- Twelve pads guide the inner tube of a telescopic boom inside the outer one. They sit on the inner tube's rear end and travel with it.
- Datum: the inner tube's outer face, at the pad's centre. The tube's wall is 8 mm thick and has a reamed 16 mm hole there.
- The outer tube's inner face is 7 mm away. Play across the boom should be 0.5 to 1 mm in total.
- A shim, normally 1.5 mm thick and 32 mm across with a 16.5 mm hole, lies under each pad. It is changed to suit the tubes.
- Load: about 33 kN on the six top pads together.
- Motion: 925 mm of stroke at up to 27 mm/s, greased, with some grit.
- 1,800 a year.

A pad has to slide on rolled steel, stay put and be cheap to renew. Acetal slides well with little grease, and 1,800 simple pieces a year come off a lathe from rod without a mould.

The head is 32 mm across and 5.2 mm thick. With the 1.5 mm shim it stands 6.7 mm high in the 7 mm gap, so two opposite pads leave 0.6 mm of play. A 1 mm chamfer leads it over weld spatter and grit and leaves a 30 mm face. Shared evenly, 5.5 kN on 707 mm² is 7.8 MPa.

The stem is 16.1 mm for a light press into the 16 mm hole. It only places the pad; the outer tube keeps it in, so no screw can work loose or score the tube. The stem ends flush with the tube's inside.

CAD program (build123d, mm):

```python
"""Tail pad."""

import math
from build123d import *

TUBE_WALL = 8
TAIL_PAD = (32, 5.2, 1.5)
PAD_STEM = 16


def outline(corners):
    """A face in XY. A corner is (x, y), (x, y, fillet radius), or ((x, y), radius) for an arc round that centre."""
    spot = lambda c: Vector(*(c[0] if isinstance(c[0], tuple) else c[:2]))
    lobe = lambda c: c[1] if isinstance(c[0], tuple) else 0
    corners = list(corners)
    if sum(spot(a).cross(spot(b)).Z for a, b in zip(corners, corners[1:] + corners[:1])) < 0:
        corners.reverse()
    runs, edges = [], []
    for a, b in zip(corners, corners[1:] + corners[:1]):
        gap = spot(b) - spot(a)
        way = gap.normalized().rotate(Axis.Z, math.degrees(math.asin((lobe(a) - lobe(b)) / gap.length)))
        out = way.rotate(Axis.Z, -90)
        runs.append([spot(a) + out * lobe(a), spot(b) + out * lobe(b), way])
    for corner, before, after in zip(corners, runs[-1:] + runs, runs):
        if len(corner) == 3:
            back = corner[2] * math.tan(math.radians(before[2].get_angle(after[2])) / 2)
            before[1], after[0] = before[1] - before[2] * back, after[0] + after[2] * back
    for before, after in zip(runs[-1:] + runs, runs):
        if (after[0] - before[1]).length > 1e-6:
            edges.append(Edge.make_tangent_arc(before[1], before[2], after[0]))
        if (after[1] - after[0]).length > 1e-6:
            edges.append(Edge.make_line(after[0], after[1]))
    return Face(Wire(edges))


def polar(centre, r, degrees):
    return (centre[0] + r * math.cos(math.radians(degrees)), centre[1] + r * math.sin(math.radians(degrees)))


def heading(a, b):
    return math.degrees(math.atan2(b[1] - a[1], b[0] - a[0]))


def side_view(corners):
    return Plane.XZ * outline(corners)


def half_section(steps):
    """Half section of a round piece along Z, from (diameter, z), (diameter, z, chamfer) or (diameter, z, "R", fillet)."""
    points = [(s[0] / 2, s[1]) for s in steps]
    corners = []
    for k, (step, p) in enumerate(zip(steps, points)):
        neighbours = (points[k - 1], points[(k + 1) % len(points)])
        corners += [polar(p, step[2], heading(p, q)) for q in neighbours] if len(step) == 3 else [(*p, *step[3:])]
    return side_view(corners)


def make_stem_pad(d, t, shim, wall):
    """A wear pad on its shim or backing. Its stem only places it; in use the other tube keeps it in."""
    stem = PAD_STEM + 0.1
    with BuildPart() as p:
        revolve(half_section([(0, -wall), (stem, -wall, 1), (stem, shim), (d, shim), (d, shim + t, 1), (0, shim + t)]))
    return p.part


result = make_stem_pad(*TAIL_PAD, TUBE_WALL)
```
